Robot tools bolt to this piece, whose front must follow ISO 9409-1-50-4-M6: a 63 mm spigot, a 31.5 mm recess, four M6 threads on a 50 mm circle and a 6 mm pin hole. Behind it sits a force sensor, 17.55 mm from the front face. Only the sensor's 34 mm hub may be touched; the spokes around it lie in the same plane and bend. The hub has a 12 mm bore, six holes for M4 x 12 screws on a 23 mm circle (7 mm deep in the sensor) and slots for three 4 mm pins on a 26 mm circle, evenly spaced, each midway between two of the holes and one in line with the front's pin hole. A fixed housing surrounds the flange with a 64 mm bore, from 6.55 to 17.55 mm behind the front, and splashes must not get in between. Tools pull with 135 N and twist with up to 54 N m. 4,000 a year.

The standard fixes the front, so the choices lie behind it. The body stays 63 mm across to the back, which leaves 0.5 mm all round in the housing. Only a soft O-ring in a groove bridges that gap; a hard contact would bypass the sensor.

The back face stops 1.5 mm short of the sensor. A raised pad, 34 mm across, meets the hub alone and keeps the spokes free. The pins are 10 mm long and pressed 4.5 mm deep, so they stand 5.5 mm out, enter the sensor's slots first and centre it. The 11.6 mm pilot, only 3 mm high, follows with 0.2 mm of play all round; it doesn't lead the sensor on and could be left off.

Three pressed pins can take the twist without help from the screws: 54/(3 x 0.013) = 1.4 kN each. That and the often-used M6 threads, 10 mm deep, call for 7075-T6.

The M4 holes are 7 mm deep, for 5 mm of screw, and end 4.5 mm above the recess, so the front stays closed. The piece is turned, drilled, tapped and anodised; its four pin holes are reamed, the 6 mm one to H7.

The model, in CadQuery:

```python
"""Tool flange. Its front lies at z = -59.55 and looks to -z; the sensor lies on the pad at z = -42."""

import cadquery as cq

TOOL_REACH = 116.55
PIN_FIT = 0.015  # a side: a dowel is this tight in one piece and this loose in the other
LEAD = 0.5  # lead-in chamfer

SMALL_OUT = 57
TOOL_FACE = SMALL_OUT - TOOL_REACH
TOOL_MOUTH_R = 32
SENSOR_Z = -42
SENSOR_HUB_R = 17
SENSOR_HUB_HOLES_R = 11.5
SENSOR_PILOT_R = 6
SENSOR_PLAY = 0.2
SENSOR_PIN = 4
SENSOR_PIN_SEAT = 6
SENSOR_HUB_PINS_R = 13
ISO_SPIGOT_R, ISO_RECESS_R, ISO_RECESS, ISO_HOLES_R, ISO_PIN = 31.5, 15.75, 6, 25, 6  # ISO 9409-1-50-4-M6
TOOL_SEAL_Z = -49.5


def level(z):
    return cq.Workplane("XY", origin=(0, 0, z))


groove = level(TOOL_SEAL_Z - 1.3).circle(ISO_SPIGOT_R + 1).circle(TOOL_MOUTH_R - 1.7).extrude(2.6)
recess = level(TOOL_FACE).circle(ISO_RECESS_R).extrude(ISO_RECESS)
hub = level(SENSOR_Z - 1.5).circle(SENSOR_HUB_R).extrude(1.5)
pilot = (
    level(SENSOR_Z).circle(SENSOR_PILOT_R - SENSOR_PLAY).extrude(3)
    .faces(">Z").edges().chamfer(LEAD)
)

flange = (
    level(TOOL_FACE).circle(ISO_SPIGOT_R).extrude(SENSOR_Z - 1.5 - TOOL_FACE)
    .faces(">Z").edges().chamfer(0.8)
    .cut(recess)
    .faces("<Z").edges().chamfer(LEAD)
    .cut(groove)
    .union(hub)
    .union(pilot)
)

flange = (
    flange
    .cut(level(TOOL_FACE).polarArray(ISO_HOLES_R, 45, 360, 4).circle(6 / 2).extrude(10))
    .cut(level(TOOL_FACE).center(0, -ISO_HOLES_R).circle(ISO_PIN / 2).extrude(7))
    .cut(level(SENSOR_Z).polarArray(SENSOR_HUB_HOLES_R, 0, 360, 6).circle(4 / 2).extrude(-7))
    .cut(level(SENSOR_Z).polarArray(SENSOR_HUB_PINS_R, 30, 360, 3)
         .circle(SENSOR_PIN / 2 - PIN_FIT).extrude(-SENSOR_PIN_SEAT))
)

result = flange
```
